We need the shell round the motor of a joint actuator. Measure forwards from its rear face, in mm. At 19 it meets a frame with a 69.97 spigot, 1.5 long, and M3 threads on a 75 circle, six from 30°. A 67 rotor turns from 6.3 onwards. On the axis a pinion, 13 across from 1.6 to 3.3, has a 10.4 neck that reaches the rotor and is fitted from behind. It drives a 13.5 wheel at x 0, y −12.25, whose bearing (5x8x2.5, flange 9.2x0.6 at the rear) starts at 3.3. A 58 circuit board lies on the rear face, with 2.2 holes on a 52 circle from 45°. The cover has 2.4 holes on a 65 circle at the same angles, and lips 1 high within 63.4. Motor leads pass at 0°, between radii 35 and 38. A plastic guide, fixed to the frame, walls them off from the rotor; its foot stands beside them from 1.5 to 5.5, between radii 31.3 and 35. Loads are knocks only. Yearly need: 1,500. Outside limit: 90.

Nothing here carries the drive's torque, so the shell can be thin. It is 6061 aluminium, turned and then milled.

The 70 mm bore fits the frame's spigot and leaves 1.5 mm round the rotor. Outside, 80 mm lugs surround the six M3 clearance holes. Eight flutes take the band down to 73 mm, a 1.5 mm wall, where no screw passes.

The floor ends at 5.8 mm, half a millimetre short of the rotor. From behind, a 60 mm recess 3.9 mm deep makes room for the encoder gears and leaves a floor of 1.9 mm. The wheel's bearing is glued into that floor, with its flange on the recess. An 11.5 mm hole passes the pinion's neck.

Four lobes stay standing in the recess, each with two M2 threads, one for the board and one for the cover. A shallow 63.45 mm ledge centres the cover's lips. A curved slot 7.2 mm wide takes the leads and, on their inner side, the foot of the guide that keeps them off the rotor.

CAD program (CadQuery, mm):

```python
"""Motor housing."""

import math
import cadquery as cq

PITCH = {2: 0.4, 2.5: 0.45, 3: 0.5, 4: 0.7}
CLEARANCE = {2: 2.4, 2.5: 2.9, 3: 3.4, 4: 4.3}
DRILL_POINT = 140
EDGE = 0.2
LEAD_IN = 0.3
RETAINED_PLAY = 0.02
LUG_D, BODY_D = 80, 73
FLUTES = [(36.3, 54), (66, 85), (110.3, 129.7), (154.5, 174)]  # degrees from +x, mirrored about it
FLUTE_R, LUG_EDGE_R = 3.2, 1
BAND_SCREW_R = 37.5
REAR_SCREW_ANGLES = range(30, 360, 60)
CHANNEL_R, CHANNEL_W, CHANNEL_ANGLE = 34.7, 7.2, 9  # way of the motor leads in the wide rib
POCKET_R = 2.6  # inside corners of milled pockets
COVER_SCREW_R, COVER_SCREW_ANGLES = 32.5, range(45, 360, 90)
HOUSING_H = 19
HOUSING_BORE = 70
HOUSING_FLOOR = 5.8
HOUSING_HOLE_D = 11.5
LEDGE_D, LEDGE_DEPTH, RECESS_D, RECESS_DEPTH, LOBE_W = 63.45, 1.3, 60, 3.9, 6
SMALL_TAP = (2, 4, 4.6)  # d, depth, drilled
WHEEL_BEARING_D = 8  # MF85
ENCODER_MODULE = 0.5
PINION_TEETH = 24
WHEEL_TEETH = 25
BOARD_SCREW_R = 26
WHEEL_AT = (0, -ENCODER_MODULE * (PINION_TEETH + WHEEL_TEETH) / 2)
WHEEL_SEAT_D = WHEEL_BEARING_D + RETAINED_PLAY


def polar(radius, angle):
    return radius * math.cos(math.radians(angle)), radius * math.sin(math.radians(angle))


def pattern(radius, angles):
    return [polar(radius, angle) for angle in angles]


def revolved(points):
    """A solid of revolution about z from its closed half section."""
    return cq.Workplane("XZ").polyline(points).close().revolve(360, (0, 0), (0, 1))


def point_h(d):
    return d / 2 / math.tan(math.radians(DRILL_POINT / 2))


def tapped_hole(tap):
    """A blind thread and the drilled hole under it, from z = 0 upward."""
    d, depth, drilled = tap
    r, core = d / 2, d - PITCH[d]
    return revolved([
        (0, 0), (r + EDGE, 0), (r, EDGE), (r, depth), (core / 2, depth),
        (core / 2, drilled), (0, drilled + point_h(core)),
    ])


def arc_slot(radius, start, end, width):
    """The outline of a round-ended slot along an arc about the origin."""
    inner, outer, middle = radius - width / 2, radius + width / 2, (start + end) / 2

    def tip(angle, direction):
        (x, y), (dx, dy) = polar(radius, angle), polar(width / 2, direction)
        return x + dx, y + dy

    return (
        cq.Workplane("XY")
        .moveTo(*polar(outer, start))
        .threePointArc(polar(outer, middle), polar(outer, end))
        .threePointArc(tip(end, end + 90), polar(inner, end))
        .threePointArc(polar(inner, middle), polar(inner, start))
        .threePointArc(tip(start, start - 90), polar(outer, start))
        .close()
    )


def on_circle(body, d):
    """The upright edges at the corners on a circle."""
    return body.edges("|Z").filter(
        lambda e: abs(math.hypot(e.Center().x, e.Center().y) - d / 2) < 1e-4 and abs(e.Center().y) > 1
    )


def fluted_band():
    flute_path_r = BODY_D / 2 + FLUTE_R
    inset = math.degrees(FLUTE_R / flute_path_r)
    band = cq.Workplane("XY").circle(LUG_D / 2).extrude(HOUSING_H)
    for start, end in FLUTES + [(-end, -start) for start, end in FLUTES]:
        band = band.cut(arc_slot(flute_path_r, start + inset, end - inset, 2 * FLUTE_R).extrude(HOUSING_H))
    return on_circle(band, LUG_D).fillet(LUG_EDGE_R)


def recess(d, depth):
    """The recess behind the motor, between four lobes that take the screws of board and cover."""
    lobes = (
        cq.Workplane("XY")
        .polarArray(COVER_SCREW_R, COVER_SCREW_ANGLES[0], 360, len(COVER_SCREW_ANGLES))
        .slot2D(2 * (COVER_SCREW_R - BOARD_SCREW_R) + LOBE_W, LOBE_W)
        .extrude(depth)
    )
    pocket = cq.Workplane("XY").circle(d / 2).extrude(depth).cut(lobes)
    return on_circle(pocket, d).fillet(POCKET_R)


bore = revolved([
    (0, 0), (HOUSING_HOLE_D / 2, 0), (HOUSING_HOLE_D / 2, HOUSING_FLOOR), (HOUSING_BORE / 2, HOUSING_FLOOR),
    (HOUSING_BORE / 2, HOUSING_H - LEAD_IN), (HOUSING_BORE / 2 + LEAD_IN, HOUSING_H), (0, HOUSING_H),
])
tapped_holes = (
    cq.Workplane("XY")
    .pushPoints(pattern(COVER_SCREW_R, COVER_SCREW_ANGLES) + pattern(BOARD_SCREW_R, COVER_SCREW_ANGLES))
    .eachpoint(tapped_hole(SMALL_TAP).val())
)
wheel_seat = cq.Plane(origin=(*WHEEL_AT, RECESS_DEPTH), xDir=(1, 0, 0), normal=(0, 0, -1))

housing = (
    fluted_band()
    .faces("<Z").edges().chamfer(EDGE)
    .cut(bore)
    .cut(recess(LEDGE_D, LEDGE_DEPTH))
    .cut(recess(RECESS_D, RECESS_DEPTH))
    .cut(arc_slot(CHANNEL_R, -CHANNEL_ANGLE, CHANNEL_ANGLE, CHANNEL_W).extrude(HOUSING_H, both=True))
    .copyWorkplane(cq.Workplane(wheel_seat))
    .pushPoints([(0, 0)])
    .cskHole(WHEEL_SEAT_D, WHEEL_SEAT_D + 2 * EDGE, 90)
    .copyWorkplane(cq.Workplane("XY", origin=(0, 0, HOUSING_H)))
    .pushPoints(pattern(BAND_SCREW_R, REAR_SCREW_ANGLES))
    .hole(CLEARANCE[3])
    .cut(tapped_holes)
)

result = housing
```
